This part closes the top of a robot slide and carries its drive. x runs along the travel and y rearward, from the centre line of the lifting column's rail; sizes in mm.

- It rests on two upright plates, 15 thick: M6 threads at x −60, 8, 60, 102 on y 50, and at (27.5, 0).
- A pinion drive in a 66 mm cup drops in at (0, 149), on four M5 screws at ±41, ±20. It must shift 1 mm each way. Thrust reaches 1,450 N.
- A front plate bolts to its edge at y −28, x 70 and 105, M6.
- Buffers: M8 on top at (−29, 57), 41 J; M6 on the edge x −110, at y 85, 15 J.
- Chain guide: M5 at x −95 and −69, y 152.
- Rear edge, y 209: M4 at x −96, −72, −35, 35.
- A lifting column passes at x below 20, up to y 34.
- Screw heads pass 1.2 below.
- 200 a year.

Drive thrust, two buffers and threads in three edges all meet here, so I use a solid 15 mm plate of 6061-T6, milled all over. Folded sheet would offer no edge to tap. An M6 thread in the middle of a 15 mm edge keeps 4.5 mm of metal on each side.

The outline is 230 × 237 mm with one front corner left out. That notch ends at y 42.5, which lets the column pass with 8.5 mm to spare. Its inner corner has a 7 mm radius for the cutter.

The drive's opening is 68 mm, 1 mm larger all round than the cup, so the drive can shift to set its backlash. Its four screws go into threads in the plate, and the slots for the shift are left to the cup.

The underside is plain and flat, because screw heads pass only 1.2 mm below it.

CAD program (build123d, mm):

```python
"""Runner top plate."""

import math
from types import SimpleNamespace as Sizes
from build123d import *

X = Vector(1, 0, 0)
Y = Vector(0, 1, 0)
LOW = (Align.CENTER, Align.CENTER, Align.MIN)
CUT = Mode.SUBTRACT


def grid(xs, ys, zs=(0,)):
    return [(x, y, z) for x in xs for y in ys for z in zs]


def row(pitch, count, middle=0):
    return [middle + (k - (count - 1) / 2) * pitch for k in range(count)]


CLEAR = {3: 3.4, 4: 4.5, 5: 5.5, 6: 6.6, 8: 9, 10: 11, 12: 13.5, 20: 22}  # ISO 273 medium
SHEET = 2
RAIL_20 = Sizes(size=20, w=20, h=17.5, waist=14.6, screw=5, hole=6, head=9.5, sink=8.5, top=30, gap=4.6, block_w=44, block_l=77.5, steel_l=50.5, along=36, across=32, deep=6.5)
FRAME_60 = Sizes(side=60, spigot=50, circle=70, screw=5, shaft=14, shaft_l=30, key=5, cap=32,
                 gear_l=112, out_spigot=40, out_circle=52, out_shaft=14, out_l=35, shoulder=5, washer=None, radial=1600)  # no room for an end washer: a set screw holds its pinion
ARM_CHAIN = Sizes(w=44, h=28, r=63, pitch=33)
TALL_BUFFER = (40, 60, 8)
SHORT_BUFFER = (25, 25, 6)
STUD_L = 10
MOUNT_PLAY = 2
STRIP_MOUNT = Sizes(frame=FRAME_60, flange=(96, 70), cup=66, sunk=5, screw=5, screw_l=20, screws=grid(row(82, 2), row(40, 2)))
ARM_BEAM_FRONT = 87.5
STRIP_PINION_Y = 149
PLATE_T = 15
SLIDE_OUT = 120
SLIDE_REAR = ARM_BEAM_FRONT - RAIL_20.top
SLIDE_FRONT = SLIDE_REAR - PLATE_T
GUIDE_X = 20
GUIDE_FRONT = -28
GUIDE_MID = GUIDE_X + PLATE_T / 2
TOP_IN = -110
TOP_REAR = 209
TOP_SLIDE_XS, TOP_FRONT_XS = (-60, 8, 60, 102), (70, 105)
TOP_REAR_XS = {"runner": row(24, 2, -84), "product": row(30, 2, 86)}
TOP_BUFFER_Y = 85
HOOD_SCREW_XS = row(70, 2)
ARM_CHAIN_X = -82
GUIDE_FOOT_SCREWS = grid(row(26, 2), [20], [SHEET])
LIFT_STOP = (-29, 57)
INNER_D = 44


def pegs(points, way, d, length, mode=Mode.ADD):
    with Locations(*[Plane(p, z_dir=way) for p in points]):
        Cylinder(d / 2, length, align=LOW, mode=mode)


def holes(points, way, d, depth):
    pegs(points, way, d, depth, CUT)


def through(points, d):
    """Holes right through a plate that lies in XY."""
    with Locations(*[p[:2] for p in points]):
        Hole(d / 2)


def outline(points, radius, only=None):
    """A polygon with rounded corners, inside BuildSketch."""
    shape = Polygon(*points, align=None, mode=Mode.PRIVATE)
    chosen = [v for v in shape.vertices() if only is None or any(math.dist((v.X, v.Y), p) < 0.01 for p in only)]
    add(shape.face().fillet_2d(radius, chosen))


def shifted(points, by):
    return [tuple(Vector(*p) + Vector(*by)) for p in points]


CHAIN_GUIDE_Y = -INNER_D / 2 + ARM_CHAIN.h + 2 * ARM_CHAIN.r
TOP_SCREWS = [*grid(TOP_SLIDE_XS, [SLIDE_FRONT + PLATE_T / 2]), (GUIDE_MID, 0, 0)]
STRIP_AXIS = (0, STRIP_PINION_Y, 0)
arm = "runner"

mid = -PLATE_T / 2
with BuildPart() as plate:
    with BuildSketch():
        outline([(TOP_IN, SLIDE_FRONT), (GUIDE_X, SLIDE_FRONT), (GUIDE_X, GUIDE_FRONT), (SLIDE_OUT, GUIDE_FRONT), (SLIDE_OUT, TOP_REAR), (TOP_IN, TOP_REAR)], 7, [(GUIDE_X, SLIDE_FRONT)])
    extrude(amount=-PLATE_T)
    through(TOP_SCREWS, CLEAR[6])
    through([STRIP_AXIS], STRIP_MOUNT.cup + MOUNT_PLAY)
    through(shifted(STRIP_MOUNT.screws, STRIP_AXIS), STRIP_MOUNT.screw)
    through([LIFT_STOP], TALL_BUFFER[2])
    through(shifted(GUIDE_FOOT_SCREWS, (ARM_CHAIN_X, CHAIN_GUIDE_Y, 0)), 5)
    holes(grid(TOP_FRONT_XS, [GUIDE_FRONT], [mid]), Y, 6, 15)
    holes(grid([*HOOD_SCREW_XS, *TOP_REAR_XS[arm]], [TOP_REAR], [mid]), -Y, 4, 10)
    holes([(TOP_IN, TOP_BUFFER_Y, mid)], X, SHORT_BUFFER[2], STUD_L + 3)

result = plate.part
```
